This part carries a dry vane pump on its motor and closes the motor end of the chamber. Datum: shaft axis; motor's flange face z = 0.

- Motor: 110 mm spigot, 3.5 long; four M8 screws at 45° on a 130 mm circle.
- Steel shaft: 30 mm up to z = 19.5, sealed by a 30 × 47 × 7 lip ring.
- Rotor: near face at z = 24.06, running gap 0.06.
- Iron cylinder: 110 bore, centred 5.5 below the shaft. Two M6 screws sit 66 above and below that centre, 14 deep; two opposite 8 mm dowels at the same radius, 15° off vertical, 10 deep.
- Capacitor canister, under 0.5 kg: M8 bolt, 12.8 mm spacer, 24 mm rubber washer, seated 86.1 above the shaft at z = 12.
- Cover: 195 wide inside; cooling air must pass on both sides.
- 85 kPa of vacuum, 80 K above the room.
- 4,000 yearly.

The rotor runs 0.06 mm from this face, so heat decides the material. Over 24 mm and 80 K, aluminium would grow 0.02 mm more than the steel shaft and take a third of the gap. Cast iron grows nearly as the shaft does. The part is sand cast with 1.2° of draft, turned and drilled, and its chamber face is ground at z = 24.

The seal is pressed in from the motor side against a shoulder. Air pressure pushes it toward the chamber, and so onto that shoulder.

Flats 128 mm apart leave 34 mm for air on each side; a full 160 mm disc would leave 18.

The motor's M8 holes end almost 5 mm short of the chamber face, so they open no leak.

A lug on top, 28 mm wide and as thick as the flange, takes the canister's bolt, spacer and washer. The dowel holes are reamed through cylinder and flange together, once the cylinder is set.

The model, in OpenSCAD:

```openscad
/* Flange. */

$fn = 180;

eps = 0.01;

M6 = [6, 1, 5];  // diameter, pitch, drill
M8 = [8, 1.25, 6.8];
AXIS_Z = 113;
WALL = 2.5;
PAD_Z = 204;
CUSHION_T = 3;  // rubber washer under the cover
CUSHION_SQUEEZE = 0.6;
ECCENTRIC = 5.5;
FLANGE_D = 160;
FLANGE_T = 24;
LUG_W = 28;
FLANGE_W = 128;  // flats on motor and pump flange let the air onto the cylinder's fins
LUG_TOP = PAD_Z - WALL - CUSHION_T + CUSHION_SQUEEZE - AXIS_Z;
SPIGOT_D = 110;  // IEC 60072 flange FF130
SPIGOT_DEPTH = 8;
MOTOR_BOLT_R = 65;
SHAFT_HOLE = 31;
SEAL_D = 47;
SEAL_W = 7;
CAST_DRAFT = 1.2;
CAST_R = 3;  // corners of the casting's outline
BOLT_R = 66;
DOWEL_D = 8;
DOWEL_AT = 105;
DOWEL_DEPTH = 13;

function polar(r, angle) = [r * cos(angle), r * sin(angle)];

DOWELS = [for (s = [-1, 1]) polar(s * BOLT_R, DOWEL_AT)];
CYLINDER_SCREWS = [for (s = [-1, 1]) [0, s * BOLT_R]];
MOTOR_BOLTS = [for (k = [0:3]) polar(MOTOR_BOLT_R, 45 + 90 * k)];
MOTOR_TAP_DEPTH = 13.5;
CYLINDER_TAP_DEPTH = 16;
LUG_TAP_DEPTH = 14;

// The room of a blind hole below z = 0, with the drill's point.
module drilled(d, depth) {
    rotate_extrude()
        polygon([[0, eps], [0, -depth - 0.3 * d], [d / 2, -depth], [d / 2, eps]]);
}

// The room of a blind tapped hole below z = 0, drilled three pitches deeper.
module tapped(thread, depth) {
    drilled(thread[2], depth + 3 * thread[1]);
    translate([0, 0, -depth])
        cylinder(d = thread[0], h = depth + eps);
}

// A convex outline with rounded corners, raised to the flange's thickness with draft.
module drafted() {
    hull() {
        linear_extrude(eps)
            offset(r = CAST_R) offset(delta = -CAST_R) children();
        translate([0, 0, FLANGE_T - eps])
            linear_extrude(eps)
                offset(r = CAST_R - FLANGE_T * tan(CAST_DRAFT)) offset(delta = -CAST_R) children();
    }
}

// Fills the inner corners between the lug and the round of the flange.
module lug_fillets() {
    x = LUG_W / 2 + CAST_R;
    y = sqrt(pow(FLANGE_D / 2 + CAST_R, 2) - x * x);
    difference() {
        linear_extrude(FLANGE_T)
            polygon([[0, 0], [x, y], [-x, y]]);
        for (s = [-1, 1])
            translate([s * x, y, -eps])
                cylinder(r1 = CAST_R - eps * tan(CAST_DRAFT),
                         r2 = CAST_R + (FLANGE_T + eps) * tan(CAST_DRAFT),
                         h = FLANGE_T + 2 * eps);
    }
}

module flange_casting() {
    drafted()
        intersection() {
            circle(d = FLANGE_D);
            square([FLANGE_W, 2 * FLANGE_D], center = true);
        }
    drafted()
        translate([-LUG_W / 2, 0])
            square([LUG_W, LUG_TOP + 2.5]);
    lug_fillets();
}

module flange() {
    difference() {
        flange_casting();

        // machined top of the lug
        translate([-LUG_W, LUG_TOP, -1])
            cube([2 * LUG_W, 10, FLANGE_T + 2]);

        // spigot, seal and shaft
        translate([0, 0, -eps]) {
            cylinder(d = SPIGOT_D, h = SPIGOT_DEPTH + eps);
            cylinder(d = SEAL_D, h = SPIGOT_DEPTH + SEAL_W + eps);
            cylinder(d = SHAFT_HOLE, h = FLANGE_T + 2 * eps);
        }

        for (p = MOTOR_BOLTS)
            translate(p)
                rotate([180, 0, 0])
                    tapped(M8, MOTOR_TAP_DEPTH);

        translate([0, -ECCENTRIC, FLANGE_T]) {
            for (p = CYLINDER_SCREWS)
                translate(p)
                    tapped(M6, CYLINDER_TAP_DEPTH);
            for (p = DOWELS)
                translate(p)
                    drilled(DOWEL_D, DOWEL_DEPTH);
        }

        translate([0, LUG_TOP, FLANGE_T / 2])
            rotate([-90, 0, 0])
                tapped(M8, LUG_TAP_DEPTH);
    }
}

flange();
```
